A sailing catamaran, 4 m long and unmanned, needs a fin under each hull against leeway.

Datum: the hull's bottom on its centreline, at the middle of the fixing.

- Four M6 screws on 64 mm across by 160 mm along. Each passes a stainless sleeve, 10 mm across, whose 18 mm flange seats on a level plane 8 mm below the datum.
- The bottom is level lengthwise and rises about 14 mm at 56 mm to either side. The joint is bedded in sealant.
- Side force 200 N at about 2.5 m/s, and 480 N in a gale, from either side.
- Reach at most 400 mm below the hull.
- It lives in salt water and may touch sand.
- It must come off from outside the hull.
- 24 a year.

At 2.5 m/s the water's dynamic pressure is 3.2 kPa. A fin 332 mm deep, with a chord of 330 mm at the root and 132 at the tip, has 0.077 m², so 200 N asks a lift coefficient of 0.8. That is high but usable for a symmetrical section.

The section is 12% thick: 20 mm to each side at the root, which leaves 3 mm beside the sleeves' flanges at 23 mm. The force acts 142 mm down, so the gale gives 480 x 0.142 = 68 N m, or 0.53 kN in each of two screws.

I print it in PA12, since fin, flange and the fit to the hull's curve then come in one piece without a tool. It is hollow with two cross webs and 4 mm walls, which thin to 2.7 mm at the hollow's aft end near the tip. The hollow opens at the top, where the powder leaves and the hull closes it. The last 20 mm at the tip are solid, for the sand. The flange is 84 x 338 mm, with 10.4 mm holes for the sleeves.

The part in CadQuery (millimetres):

```python
"""Keel. x across, y aft, z up; z = 0 is the level plane that the sleeves' flanges seat on, 8 mm below the brief's datum."""

import math
import cadquery as cq

SKIN = 3.1
BED = 0.15
LINES = [(-2057, 470, 741, 13), (-1880, 433, 762, 45), (-1640, 398, 784, 81), (-1235, 363, 818, 125), (-700, 346, 872, 170), (-265, 343, 893, 185),
         (400, 343, 896, 187), (1000, 351, 870, 170), (1400, 375, 830, 142), (1750, 411, 782, 109), (1937, 440, 742, 88)]
SECTION = [(0.3, 0.992), (0.55, 0.968), (0.76, 0.9), (0.92, 0.77), (1, 0.58), (0.96, 0.4), (0.82, 0.23), (0.58, 0.095), (0.3, 0.025)]  # shares of half breadth and depth
STEM, STERN = (16, 30), (45, 45)  # depth of the rounding in plan, radius of the corners in profile
END_STATIONS, MID_STATIONS, GIRTH_POINTS = (*((0.5 + 0.28 * k) ** 2 for k in range(24)), 58, 70, 85, 104, 126, 155, 190, 240), 36, 24
UNDER_SCREWS = (64, 160)
UNDER_W = 84
PADS = {"Keel": (-100, 332, 362), "Cradle": (340, 332, 362), "Strut": (1440, 360, 410)}  # station, flange's underside, top of the packing inside the hull that holds the screws' nuts
UNDER_SLEEVE_D = 10
SLEEVE_PLAY = 0.4
KEEL_ROOT, KEEL_TAPER, KEEL_SWEEP, KEEL_THICK = 330, 0.4, 5, 0.12
FOIL_WALL, FOIL_CORE, KEEL_WEBS = 4, (0.05, 0.8), (-85, -15)  # the keel is hollow: its wall, the hollow's start and length as shares of the chord, and its webs


def foil(chord, thick, tail):
    """Half a NACA four-digit section from the nose aft, as (half thickness, distance)."""
    def point(s):
        u = s * s
        return 5 * thick * chord * (0.2969 * s - 0.126 * u - 0.3516 * u ** 2 + 0.2843 * u ** 3 - 0.1036 * u ** 4) + tail * u, chord * u
    return [point(k / 16) for k in range(17)]


def foil_wire(points, nose, z):
    """The whole section, with its nose at y = nose."""
    right = [cq.Vector(x, nose + y, z) for x, y in points]
    around = [cq.Vector(-p.x, p.y, z) for p in right[:0:-1]] + right
    return cq.Wire.assembleEdges([cq.Edge.makeSpline(around, parameters=list(range(len(around)))), cq.Edge.makeLine(around[-1], around[0])])


def line_slopes():
    rates = [[(v - u) / (b[0] - a[0]) for u, v in zip(a[1:], b[1:])] for a, b in zip(LINES, LINES[1:])]
    return [rates[0], *([2 * p * q / (p + q) if p * q > 0 else 0 for p, q in zip(a, b)] for a, b in zip(rates, rates[1:])), rates[-1]]


LINE_SLOPES = line_slopes()


def faired(y):
    """Keel, deck and half breadth at a station, on curves through the lines that never overshoot them."""
    k = min(max(sum(r[0] <= y for r in LINES) - 1, 0), len(LINES) - 2)
    h = LINES[k + 1][0] - LINES[k][0]
    t = (y - LINES[k][0]) / h
    return [(1 + 2 * t) * (1 - t) ** 2 * a + t * (1 - t) ** 2 * h * p + t * t * (3 - 2 * t) * b + t * t * (t - 1) * h * q for a, b, p, q in zip(LINES[k][1:], LINES[k + 1][1:], *LINE_SLOPES[k:k + 2])]


def unit_section():
    points = [(0, 1), *SECTION, (0, 0), *[(-u, v) for u, v in reversed(SECTION)]]
    return cq.Edge.makeSpline([cq.Vector(u, v, 0) for u, v in points * 3], parameters=[k / len(points) - 1 for k in range(3 * len(points))])


UNIT_SECTION = unit_section()


def skin_point(y, girth):
    """A point of the skin's inside. girth: 0 at the crown, 0.25 on the right side, 0.5 at the keel."""
    (keel, deck, half), p = faired(y), UNIT_SECTION.positionAt(girth % 1, mode="parameter")
    for end, (depth, corner) in ((LINES[0][0], STEM), (LINES[-1][0], STERN)):
        full = lambda reach: math.sqrt(1 - max(1 - abs(y - end) / reach, 0) ** 2)
        keel, deck, half = keel + corner * (1 - full(corner)), deck - corner * (1 - full(corner)), half * full(depth)
    return cq.Vector(half * p.x, y, keel + (deck - keel) * p.y)


def skin_normal(y, girth):
    return (skin_point(y, girth + 1e-4) - skin_point(y, girth - 1e-4)).cross(skin_point(y + 1e-2, girth) - skin_point(y - 1e-2, girth)).normalized()


def on_hull(y, girth, out):
    return skin_point(y, girth) + skin_normal(y, girth) * out


def hull_faces(out):
    """The right side of the hull and its two narrow end faces, so far outside the skin's inside."""
    bow, stern = LINES[0][0], LINES[-1][0]
    first, last = bow + END_STATIONS[-1], stern - END_STATIONS[-1]
    stations = [*(bow + d for d in END_STATIONS), *(first + (last - first) * k / MID_STATIONS for k in range(1, MID_STATIONS)), *(stern - d for d in reversed(END_STATIONS))]
    net = [[on_hull(y, k / GIRTH_POINTS / 2, out) for k in range(GIRTH_POINTS + 1)] for y in stations]
    for k, way in ((0, -1), (-1, 1)):
        net[k] = [cq.Vector(p.x, stations[k] + way * out, p.z) for p in net[k]]
    side = cq.Face.makeSplineApprox(net, tol=0.1, minDeg=3)
    ends = sorted(side.Edges(), key=lambda e: e.Length())[:2]
    return [side, *(cq.Face.makeFromWires(cq.Wire.assembleEdges([e, cq.Edge.makeLine(e.startPoint(), e.endPoint())])) for e in ends)]


def hull_body(out):
    faces = hull_faces(out)
    return cq.Solid.makeSolid(cq.Shell.makeShell([*faces, *(f.mirror("YZ") for f in faces)]))


def under_flange(length, height):
    return (
        cq.Workplane("XY")
        .rect(UNDER_W, length)
        .extrude(height)
        .edges("|Z")
        .fillet(18)
        .rarray(*UNDER_SCREWS, 2, 2)
        .circle((UNDER_SLEEVE_D + SLEEVE_PLAY) / 2)
        .cutBlind(height)
    )


def core_wire(chord, thick, nose, z):
    """The hollow in a foil's section."""
    start, length = (share * chord for share in FOIL_CORE)
    return foil_wire(foil(length, (thick * chord - 2 * FOIL_WALL) / length, 0.8), nose + start, z)


def make_keel():
    y, span, _ = PADS["Keel"]
    tip, rake = KEEL_ROOT * KEEL_TAPER, span * math.tan(math.radians(KEEL_SWEEP))
    quarter, chord = -KEEL_ROOT / 4, lambda z: KEEL_ROOT + (KEEL_ROOT - tip) * z / span
    hollow = cq.Solid.makeLoft([core_wire(chord(z), KEEL_THICK, quarter - rake * z / span - chord(z) / 4, z) for z in (31, 5 * FOIL_WALL - span)], True)
    webs = cq.Workplane("XY").pushPoints([(0, at) for at in KEEL_WEBS]).box(UNDER_W, FOIL_WALL, 2 * span)
    core = cq.Workplane(obj=hollow).cut(webs)
    fin = cq.Solid.makeLoft([
        foil_wire(foil(KEEL_ROOT, KEEL_THICK, 0.8), quarter - KEEL_ROOT / 4, 0),
        foil_wire(foil(tip, KEEL_THICK, 0.8), quarter + rake - tip / 4, -span),
    ], True)
    hull = cq.Workplane(obj=hull_body(SKIN + BED)).translate((0, -y, -span))
    return (
        cq.Workplane(obj=fin)
        .union(under_flange(KEEL_ROOT + 8, 30))
        .cut(core)
        .cut(hull, clean=False)  # trims the flange to the skin's outside
    )


result = make_keel()
```
